- Last gear of a robot vacuum's wheel drive; it turns the wheel's axle. Two per robot, 200,000 a year.
- The axle is steel, 6 mm in diameter and knurled here, with a collar of 7.4 mm. Depth counts from the collar's face.
- A bush's end face stands at depth 5.95, round the axle.
- The driving pinion is acetal: 12 teeth, module 0.7, 20°, shifted out by 0.3, on a shaft 17.5 mm away. It spans depth 0.35 to 5.95.
- A larger gear on the pinion's shaft begins at depth 5.95 and overlaps this gear's rim; keep 0.4 mm clear of it.
- Peak torque is 0.5 N m either way. The gear must neither slip nor creep along the axle.
- Closed, greased case.

With 17.5 mm between shafts, the mate of a 12-tooth pinion has 38 teeth. They are shifted in by 0.3 to match it.

The rim is 5.1 mm wide and stops 0.5 mm short of the larger gear. At 0.5 N m the teeth carry 38 N, about 35 MPa at the root with a form factor of 0.3. Nylon stands that as a peak and pairs well with the acetal pinion.

The hub is longer than the rim by 0.35 mm at each end. One end seats on the collar, which sets the gear's place; the other stays 0.15 mm off the bush. The bore is 0.06 mm under the axle, so the knurl bites and carries the torque without a key.

A solid disc this thick would sink and pull the teeth out of round as it cools. Recesses of 1.4 mm on both faces leave a 2.3 mm web, close to the hub's 2 mm wall. The gate sits in one recess, clear of hub and teeth.

The model, in build123d:

```python
"""Axle gear. Z counts from the rim's face on the collar's side, so depth is z + 0.35."""

from math import acos, cos, degrees, pi, radians, sin, tan
from build123d import *

def polar(length, angle, start=(0, 0)):
    return start[0] + length * cos(radians(angle)), start[1] + length * sin(radians(angle))


DRAFT = 1
LEAD_IN = 0.3  # at the mouth of each press fit
AXLE_D = 6
GEAR_HUB = 0.35
GEAR_RECESS = 1.4
SHIFT = 0.3
BACKLASH = 0.1
WHEEL_STAGES = [(0.5, 32), (0.5, 32), (0.6, 34), (0.7, 38)]  # module and wheel's teeth: 63.8 to 1
FACE = 2.3
GEAR_GAP = 0.5


def tight(d):
    """The hole into which that diameter is pressed."""
    return d - min(0.01 * d, 0.08)


def poly(*corners):
    """A sketch through (x, y) or (x, y, corner radius)."""
    face = Face(Wire.make_polygon([c[:2] for c in corners]))
    for x, y, *radius in corners:
        if radius and radius[0]:
            face = face.fillet_2d(radius[0], [face.vertices().sort_by_distance((x, y, 0))[0]])
    return face if face.normal_at().Z > 0 else -face


def disc(d, at=(0, 0)):
    return Face(Wire.make_circle(d / 2, Plane(origin=(*at, 0))))


def prisms(sketches, start, end, angle=DRAFT, plane=Plane.XY):
    """Sketches extruded from start to end, narrowing by the draft angle (widening, if it is negative)."""
    solids, way = [], 1 if end > start else -1
    for sketch in sketches if isinstance(sketches, list) else [sketches]:
        for face in sketch.faces():
            solid = Solid.extrude(Pos(0, 0, start) * face, (0, 0, end - start))
            if angle:
                walls = [f for f in solid.faces() if abs(f.normal_at().Z) < 0.5]
                solid = solid.draft(walls, Plane(origin=(0, 0, start), z_dir=(0, 0, way)), angle)
            solids.append(plane.location * solid)
    return solids


def pad(sketches, start, end, angle=DRAFT, plane=Plane.XY):
    add(prisms(sketches, start, end, angle, plane))


def pocket(sketches, start, end, angle=DRAFT, plane=Plane.XY):
    add(prisms(sketches, start, end, angle, plane), mode=Mode.SUBTRACT)


def turned(*profile, at=(0, 0)):
    """The profile (radius, z) revolved about an upright axis."""
    return Pos(*at) * Solid.revolve(Plane.XZ.location * poly(*profile), 360, Axis.Z)


def press_holes(d, points, mouth, bottom):
    """Holes into which parts of that diameter are pressed, each with a lead-in."""
    r, depth = tight(d) / 2, LEAD_IN if bottom > mouth else -LEAD_IN
    add([turned((0, mouth), (r + LEAD_IN, mouth), (r, mouth + depth), (r, bottom), (0, bottom), at=p) for p in points], mode=Mode.SUBTRACT)


def teeth(module, count, shift):
    """Involute spur gear with a tooth on the x axis."""
    pitch = module * count / 2
    base, root, tip = pitch * cos(radians(20)), pitch + module * (shift - 1.25), pitch + module * (shift + 1)
    roll = lambda r: tan(acos(min(base / r, 1))) - acos(min(base / r, 1))
    half = lambda r: degrees((module * (pi / 2 + 2 * shift * tan(radians(20))) - BACKLASH / 2) / (2 * pitch) + roll(pitch) - roll(r))
    levels = (root, (max(root, base) + tip) / 2, tip)
    edges = []
    for k in range(count):
        at, step = 360 * k / count, 360 / count
        rise, fall = [polar(r, at - half(r)) for r in levels], [polar(r, at + half(r)) for r in levels[::-1]]
        edges += [Edge.make_three_point_arc(*rise), Edge.make_line(rise[2], fall[0]), Edge.make_three_point_arc(*fall),
                  Edge.make_line(fall[2], polar(root, at + step - half(root)))]
    return Face(Wire(edges))


def wheel_teeth(stage):
    return teeth(*stage, -SHIFT)


width = 2 * FACE + GEAR_GAP
with BuildPart() as gear:
    extrude(wheel_teeth(WHEEL_STAGES[3]), width)
    pad(disc(AXLE_D + 4), -GEAR_HUB, width + GEAR_HUB, 0)
    pocket(disc(20) - disc(AXLE_D + 4), 0, GEAR_RECESS, 0)
    pocket(disc(20) - disc(AXLE_D + 4), width, width - GEAR_RECESS, 0)
    press_holes(AXLE_D, [(0, 0)], -GEAR_HUB, width + GEAR_HUB)

result = gear.part
```
